This middle part of a model servo's three-part housing meets its neighbours at z = 3.3 and 23.2 mm, within 40 × 20 mm (z from the servo's underside, x from its centre towards the output); 50,000 a year. From below it takes a 15.5 × 16 mm motor (x = −8.95, face z = 20.5, collar 4.4, two M1.6 screws at y = ±5, pinion up to z = 24.3) and a 13 mm potentiometer (x = 9.9, face z = 21.3, shaft 3, collar 4.5, ear screw at (2.67, 4.18)), then a 27.6 × 16 mm control board (x = 0) whose top bears on it at z = 3.4; above, it carries a 6 mm bearing bore (x = 9.9, z = 24.4 to 26.9, 118 N sideways), a 3.5 mm bush (x = −0.85) and a 2 mm pin (x = −9.85, foot z = 25.4) inside a turning hub of 7 mm bore, past which a 13.85 mm wheel drops at x = −0.85. Four 2 mm screws at (±17.1, ±7.1), ringed by the upper cover's 3 mm spigots, clamp it, and a 5 × 2.7 mm rubber neck leaves at x = 19.4, z = 3.7.

Parts enter from both ends, so a 1.2 mm deck divides an open tube. It is injection moulded in PA6-GF30, cored from below, with half a degree of draft and no slides.

The pin stands only 0.9 mm from the motor's axis. A 6.4 mm hood therefore covers the motor pinion and holds the pin above it, with 0.8 mm of floor between the two bores. The hood is cut flat so the pinion can mesh, and its 3.9 mm cap lets the wheel drop past with 0.12 mm to spare.

The bearing slips onto a hollow 5.99 mm post. At the root, 118 N × 3.15 mm / 23 mm³ gives 16 MPa.

One round spigot seat and one slot locate the cover; the other two seats are 3.3 mm and clear. The pin's socket is 2.03 mm, so the pin can lean to suit the cover. The 4.7 × 2.4 mm notch, shared with the bottom cover, squeezes the rubber neck.

CAD program (FreeCAD, mm):

```python
"""Middle case."""

import math
import FreeCAD as App
import Part
from FreeCAD import Vector

LENGTH = 38.8
WIDTH = 18.8
CORNER_R, WALL, DRAFT, INSIDE_R = 1.6, 1.1, 0.5, 0.4
LOW_SEAM_Z, TOP_SEAM_Z = 3.3, 23.2
SEAM_BREAK = 0.2
CHAMBER_LENGTH, CHAMBER_WIDTH = 36.4, 16.5  # gear chamber
LIP_HEIGHT, LIP_PLAY, LOW_LIP, TOP_LIP = 0.7, 0.05, 0.45, 0.65
LOW_LIPS = [(-14, 14)]  # runs along the sides
TOP_LIPS = [(-14.5, 14.5)]
END_LIP_WIDTH = 9
SCREW_X, SCREW_Y = 17.1, 7.1
SCREW_PLACES = [(sx * SCREW_X, sy * SCREW_Y) for sx in (-1, 1) for sy in (-1, 1)]
SCREW_HOLE_D = 2.2
CASE_POST_R = 2.1
SPIGOT_D = 3
SPIGOT_HEIGHT = 0.7
SPIGOT_PLAY = 0.02
SPIGOT_SLIDE = 0.3
ROUND_SEAT, SLOT_SEAT = (SCREW_X, -SCREW_Y), (-SCREW_X, -SCREW_Y)
STAGES = [(0.3, 9, 45, 0.45, 1.2), (0.3, 11, 49, 0.35, 1.4), (0.4, 10, 35, 0.45, 2), (0.5, 12, 31, 0.45, 3.6)]  # modules of stock hobs
CENTRES = [module * (small + large) / 2 for module, small, large, _, _ in STAGES]
OUTPUT_X = 9.9
MIDDLE_X = OUTPUT_X - CENTRES[3]
FAR_X = MIDDLE_X - CENTRES[1]
MOTOR_X = MIDDLE_X - CENTRES[0]  # nearer than the far pin, so that wheel 1 drops in past the hood
BUSH_D = 3.5
BUSH_BOSS_D = 5.3
DECK_BUSH_Z = 21.4
HOOD_SOCKET_D = 2.03
BUSH_PRESS, BEARING_FIT = 0.03, 0.01  # the bushes are knurled besides, which is not drawn
BREAK, LEAD_IN = 0.1, 0.3
BEARING = (6, 10, 2.5)
LOWER_BEARING_Z = 24.4
RELIEF = 0.2
DECK_Z, DECK = 22.5, 1.2
HOOD_D, HOOD_CAP_D, HOOD_FRONT, HOOD_Z, HOOD_SOCKET = 6.4, 3.9, 0.9, (24.6, 27.4), 2
POST_SHOULDER_D, POST_BORE = 6.7, 3.4
POCKET_R, PARTITION, PARTITION_X = 7.95, 0.9, -3.8
SEAT_RIB = 0.9
MOTOR_Z = 20.5
MOTOR_COLLAR_D = 4.4
MOTOR_SCREW_Y = 5
MOTOR_SCREW_HOLE = 1.8
POT_D = 13
POT_HEIGHT = 5.4
POT_Z = DECK_Z - DECK
POT_COLLAR_D, POT_COLLAR_HEIGHT, POT_COLLAR_PLAY = 4.5, 1.5, 0.02  # pilots it in the post that carries the lower bearing
POT_EAR_R, POT_EAR_ANGLE, POT_EAR_D, POT_EAR_THICKNESS = 8.35, 150, 3.4, 1.6
POT_EAR = (POT_EAR_R * math.cos(math.radians(POT_EAR_ANGLE)), POT_EAR_R * math.sin(math.radians(POT_EAR_ANGLE)))
POT_SCREW_LENGTH = 5
POT_PILOT_D = 1.35
BOARD_THICKNESS = 0.8
BOARD_Z = 2.6
BOARD_TOP = BOARD_Z + BOARD_THICKNESS  # 1.1 under the motor's end cap
SLEEVE_Z = 3.7
SLEEVE_NOTCH = (4.7, 2.4)  # closing the case squeezes the rubber by a fifth onto the wires


def inset_at(height, angle):
    """How far a drafted wall has moved in at a height."""
    return height * math.tan(math.radians(angle))


def extrude_drafted(profile, z, height, angle):
    """Extrudes a level profile(inset, z) up from z; a positive angle narrows it on the way."""
    return Part.makeLoft([profile(0, z), profile(inset_at(height, angle), z + height)], True, True)


def drafted_pin(r, x, y, z, height, angle):
    """A round piece up from z; a positive angle narrows it on the way."""
    return Part.makeCone(r, r - inset_at(height, angle), height, Vector(x, y, z))


def block(x, y, z, length, width, height):
    """A box centred on x and y that stands on z."""
    return Part.makeBox(length, width, height, Vector(x - length / 2, y - width / 2, z))


def slot(separation, d, height):
    """A slot along x, from z = 0 up."""
    x, r = separation / 2, d / 2
    edges = [
        Part.LineSegment(Vector(-x, -r, 0), Vector(x, -r, 0)).toShape(),
        Part.Arc(Vector(x, -r, 0), Vector(x + r, 0, 0), Vector(x, r, 0)).toShape(),
        Part.LineSegment(Vector(x, r, 0), Vector(-x, r, 0)).toShape(),
        Part.Arc(Vector(-x, r, 0), Vector(-x - r, 0, 0), Vector(-x, -r, 0)).toShape(),
    ]
    return Part.Face(Part.Wire(edges)).extrude(Vector(0, 0, height))


def outline(points):
    """A closed polygon: (r, z) for a turned piece, (x, z) for a side view."""
    return Part.Face(Part.makePolygon([Vector(x, 0, z) for x, z in points + points[:1]]))


def turned(points):
    """Turns an outline about the z axis."""
    return outline(points).revolve(Vector(0, 0, 0), Vector(0, 0, 1), 360)


def rounded(quarter, z):
    """A level wire with square corners (x, y, radius), given for one quarter, counterclockwise."""
    back_quarter = quarter[::-1]
    corners = (quarter + [(-x, y, r) for x, y, r in back_quarter]
               + [(-x, -y, r) for x, y, r in quarter] + [(x, -y, r) for x, y, r in back_quarter])
    points = [Vector(x, y, z) for x, y, _ in corners]
    arcs = []
    for i, corner in enumerate(points):
        r = corners[i][2]
        back = (points[i - 1] - corner).normalize()
        ahead = (points[(i + 1) % len(points)] - corner).normalize()
        centre = corner + (back + ahead) * r
        middle = centre - (back + ahead).normalize() * r
        arcs.append((corner + back * r, middle, corner + ahead * r))
    edges = []
    for arc, following in zip(arcs, arcs[1:] + arcs[:1]):
        edges.append(Part.Arc(*arc).toShape())
        edges.append(Part.LineSegment(arc[2], following[0]).toShape())
    return Part.Wire(edges)


def lips(length, width, thickness, runs, ends, z, height, play=0.0):
    """The locating lips of a seam, on the outside of a rectangle; with play, their rebates."""
    boxes = []
    for start, end in runs:
        for side in (-1, 1):
            boxes.append(block((start + end) / 2, side * (width + thickness) / 2, z,
                               end - start + 4 * play, thickness + 2 * play, height))
    for end in ends:
        boxes.append(block(end * (length + thickness) / 2, 0, z,
                           thickness + 2 * play, END_LIP_WIDTH + 4 * play, height))
    return boxes


def walls(inset, z):
    """The outside of the case."""
    return rounded([(LENGTH / 2 - inset, WIDTH / 2 - inset, CORNER_R - inset)], z)


def bays(inset, z):
    """The inside of the walls, around the posts of the case screws."""
    x, y = LENGTH / 2 - WALL - inset, WIDTH / 2 - WALL - inset
    post_x, post_y = SCREW_X - CASE_POST_R - inset, SCREW_Y - CASE_POST_R - inset
    r = INSIDE_R + SEAM_BREAK + BREAK - inset
    return rounded([(x, post_y, r), (post_x, post_y, CASE_POST_R + inset), (post_x, y, r)], z)


def cradle(inset, z):
    """The partition with the motor's cradle, before the motor's pocket is cut."""
    r = POCKET_R + PARTITION - inset
    left, right = PARTITION_X - PARTITION / 2 + inset, PARTITION_X + PARTITION / 2 - inset
    y = WIDTH / 2 - inset
    fillet_r = INSIDE_R + SEAM_BREAK + inset
    fillet_x = right + fillet_r
    fillet_y = math.sqrt((r + fillet_r) ** 2 - (fillet_x - MOTOR_X) ** 2)
    angle = math.atan2(fillet_y, fillet_x - MOTOR_X)
    touch_x, touch_y = MOTOR_X + r * math.cos(angle), r * math.sin(angle)
    middle_x, middle_y = fillet_x - fillet_r * math.cos(angle / 2), fillet_y - fillet_r * math.sin(angle / 2)
    edges = Part.makePolygon([Vector(right, fillet_y, z), Vector(right, y, z), Vector(left, y, z),
                              Vector(left, -y, z), Vector(right, -y, z), Vector(right, -fillet_y, z)]).Edges
    edges.append(Part.Arc(Vector(right, -fillet_y, z), Vector(middle_x, -middle_y, z), Vector(touch_x, -touch_y, z)).toShape())
    edges.append(Part.Arc(Vector(touch_x, -touch_y, z), Vector(MOTOR_X + r, 0, z), Vector(touch_x, touch_y, z)).toShape())
    edges.append(Part.Arc(Vector(touch_x, touch_y, z), Vector(middle_x, middle_y, z), Vector(right, fillet_y, z)).toShape())
    return Part.Wire(edges)


def seat_rib(inset, z):
    """A rib beside the potentiometer."""
    x, y = SEAT_RIB / 2 - inset, 1.5 - inset
    middle_y = POT_D / 2 + 1.7
    return Part.makePolygon([Vector(OUTPUT_X + sx * x, middle_y + sy * y, z)
                             for sx, sy in ((-1, -1), (1, -1), (1, 1), (-1, 1), (-1, -1))])


def motor_room():
    """The inside of the middle case, below the deck: a bay for the motor and one for the potentiometer."""
    room = extrude_drafted(bays, LOW_SEAM_Z, POT_Z - LOW_SEAM_Z, DRAFT)
    room = room.makeFillet(INSIDE_R, [e for e in room.Edges if abs(e.CenterOfMass.z - POT_Z) < 0.01])
    # The motor's cradle and two ribs beside the potentiometer end in the board's ledges.
    height = POT_Z - BOARD_TOP
    partition = extrude_drafted(cradle, BOARD_TOP, height, -DRAFT)
    partition = partition.cut(drafted_pin(POCKET_R, MOTOR_X, 0, BOARD_TOP, height, DRAFT)).removeSplitter()
    rib = extrude_drafted(seat_rib, BOARD_TOP, height, -DRAFT)
    ear_boss = drafted_pin(POT_EAR_D / 2, OUTPUT_X + POT_EAR[0], POT_EAR[1], POT_Z - POT_HEIGHT + POT_EAR_THICKNESS,
                           POT_HEIGHT - POT_EAR_THICKNESS, -DRAFT)
    # Pads that the motor's face bears on, and the boss of the middle pin's bush
    pad_height = POT_Z - MOTOR_Z
    pad = Part.makeCylinder(HOOD_D / 2, pad_height, Vector(MOTOR_X, 0, MOTOR_Z))
    screw_pads = slot(2 * MOTOR_SCREW_Y, 2 * MOTOR_SCREW_HOLE, pad_height)
    screw_pads = screw_pads.rotated(Vector(0, 0, 0), Vector(0, 0, 1), 90).translated(Vector(MOTOR_X, 0, MOTOR_Z))
    bush_boss = Part.makeCylinder(BUSH_BOSS_D / 2, pad_height, Vector(MIDDLE_X, 0, MOTOR_Z))
    for piece in (partition, rib, rib.mirror(Vector(0, 0, 0), Vector(0, 1, 0)), ear_boss, pad, screw_pads, bush_boss):
        room = room.cut(piece)
    return room.removeSplitter()


def collar_bore():
    """Centres the motor by its collar, and runs on up into the hood."""
    r = MOTOR_COLLAR_D / 2
    return turned([(0, MOTOR_Z), (r + LEAD_IN, MOTOR_Z), (r, MOTOR_Z + LEAD_IN), (r, DECK_Z), (r - BREAK, HOOD_Z[0]), (0, HOOD_Z[0])])


def socket(d, depth):
    """A blind seat with a lead-in, from z = 0 down."""
    return turned([(0, 0), (d / 2 + LEAD_IN / 2, 0), (d / 2, -LEAD_IN), (d / 2, -depth), (0, -depth)])


# covers the motor pinion and carries the far pin
hood_height = HOOD_Z[1] - DECK_Z
hood = drafted_pin(HOOD_D / 2, 0, 0, DECK_Z, hood_height, 2 * DRAFT)
front = outline([(HOOD_FRONT, DECK_Z), (HOOD_D, DECK_Z), (HOOD_D, HOOD_Z[1]),
                 (HOOD_FRONT - inset_at(hood_height, 2 * DRAFT), HOOD_Z[1])])
hood = hood.cut(front.translated(Vector(0, -HOOD_D, 0)).extrude(Vector(0, 2 * HOOD_D, 0)))
hood = hood.fuse(drafted_pin(HOOD_CAP_D / 2, 0, 0, HOOD_Z[0], HOOD_Z[1] - HOOD_Z[0], 2 * DRAFT)).removeSplitter()

# the lower bearing slips onto it by hand
seat_r, top = (BEARING[0] - BEARING_FIT) / 2, LOWER_BEARING_Z + BEARING[2] - BREAK
post = turned([(0, DECK_Z), (POST_SHOULDER_D / 2, DECK_Z), (POST_SHOULDER_D / 2 - 0.03, LOWER_BEARING_Z), (seat_r, LOWER_BEARING_Z),
               (seat_r, top - LEAD_IN), (seat_r - LEAD_IN / 2, top), (0, top)])

room, within_lips = motor_room(), [size - 2 * (TOP_LIP + LIP_PLAY) for size in (CHAMBER_LENGTH, CHAMBER_WIDTH)]

case = extrude_drafted(walls, LOW_SEAM_Z, TOP_SEAM_Z - LOW_SEAM_Z, DRAFT)
case = case.makeChamfer(SEAM_BREAK, [e for e in case.Edges if abs(e.CenterOfMass.z - TOP_SEAM_Z) < 0.01])
case = case.makeChamfer(SEAM_BREAK / 2, [e for e in case.Edges if abs(e.CenterOfMass.z - LOW_SEAM_Z) < 0.01])
case = case.cut(room)

chamber_depth = TOP_SEAM_Z - DECK_Z
chamber = block(0, 0, DECK_Z, CHAMBER_LENGTH, CHAMBER_WIDTH, chamber_depth)
for x, y in SCREW_PLACES:
    chamber = chamber.cut(Part.makeCylinder(CASE_POST_R, chamber_depth, Vector(x, y, DECK_Z)))
for lip in lips(*within_lips, 2 * TOP_LIP, TOP_LIPS, [-1, 1], DECK_Z, chamber_depth):
    chamber = chamber.cut(lip)
case = case.cut(chamber)

case = case.fuse(lips(*within_lips, TOP_LIP, TOP_LIPS, [-1, 1], TOP_SEAM_Z, LIP_HEIGHT)).removeSplitter()
lip_tops = [e for e in case.Edges if abs(e.CenterOfMass.z - TOP_SEAM_Z - LIP_HEIGHT) < 0.01 and e.Length > 2 * TOP_LIP]
case = case.makeChamfer(SEAM_BREAK, [e for e in lip_tops if abs(e.CenterOfMass.y) > CHAMBER_WIDTH / 2 - BREAK
                                     or abs(e.CenterOfMass.x) > CHAMBER_LENGTH / 2 - BREAK])

for rebate in lips(LENGTH - 2 * WALL, WIDTH - 2 * WALL, LOW_LIP, LOW_LIPS, [-1], LOW_SEAM_Z, LIP_HEIGHT + 2 * LIP_PLAY, LIP_PLAY):
    case = case.cut(rebate)

case = case.fuse(hood.translated(Vector(FAR_X, 0, 0)))
case = case.fuse(post.translated(Vector(OUTPUT_X, 0, 0))).removeSplitter()

pot_socket = socket(POT_COLLAR_D + POT_COLLAR_PLAY, POT_COLLAR_HEIGHT + RELIEF)
holes = [
    collar_bore().translated(Vector(MOTOR_X, 0, 0)),
    socket(HOOD_SOCKET_D, HOOD_SOCKET).translated(Vector(FAR_X, 0, HOOD_Z[1])),
    socket(BUSH_D - BUSH_PRESS, DECK_Z - DECK_BUSH_Z).translated(Vector(MIDDLE_X, 0, DECK_Z)),
    drafted_pin(POST_BORE / 2, OUTPUT_X, 0, POT_Z, LOWER_BEARING_Z + BEARING[2] - POT_Z, DRAFT),
    pot_socket.rotated(Vector(0, 0, 0), Vector(1, 0, 0), 180).translated(Vector(OUTPUT_X, 0, POT_Z)),
]
for side in (-1, 1):
    holes.append(Part.makeCylinder(MOTOR_SCREW_HOLE / 2, DECK_Z - MOTOR_Z, Vector(MOTOR_X, side * MOTOR_SCREW_Y, MOTOR_Z)))
holes.append(Part.makeCylinder(POT_PILOT_D / 2, POT_SCREW_LENGTH + 0.6,
                               Vector(OUTPUT_X + POT_EAR[0], POT_EAR[1], POT_Z - POT_HEIGHT)))

# The screw holes widen downwards.
case_height = TOP_SEAM_Z - LOW_SEAM_Z
for x, y in SCREW_PLACES:
    holes.append(drafted_pin(SCREW_HOLE_D / 2 + inset_at(case_height, DRAFT), x, y, LOW_SEAM_Z, case_height, DRAFT))

seat_depth = SPIGOT_HEIGHT + BREAK
for x, y in SCREW_PLACES:
    seat_place = Vector(x, y, TOP_SEAM_Z - seat_depth)
    if (x, y) == ROUND_SEAT:
        holes.append(Part.makeCylinder((SPIGOT_D + SPIGOT_PLAY) / 2, seat_depth, seat_place))
    elif (x, y) == SLOT_SEAT:
        holes.append(slot(SPIGOT_SLIDE, SPIGOT_D + SPIGOT_PLAY, seat_depth).translated(seat_place))
    else:
        holes.append(Part.makeCylinder((SPIGOT_D + SPIGOT_SLIDE) / 2, seat_depth, seat_place))

# upper half of the grommet's notch
holes.append(block(LENGTH / 2, 0, SLEEVE_Z - SLEEVE_NOTCH[1] / 2, 4 * WALL, *SLEEVE_NOTCH))

for hole in holes:
    case = case.cut(hole)

result = case.removeSplitter()
Part.show(result)
```
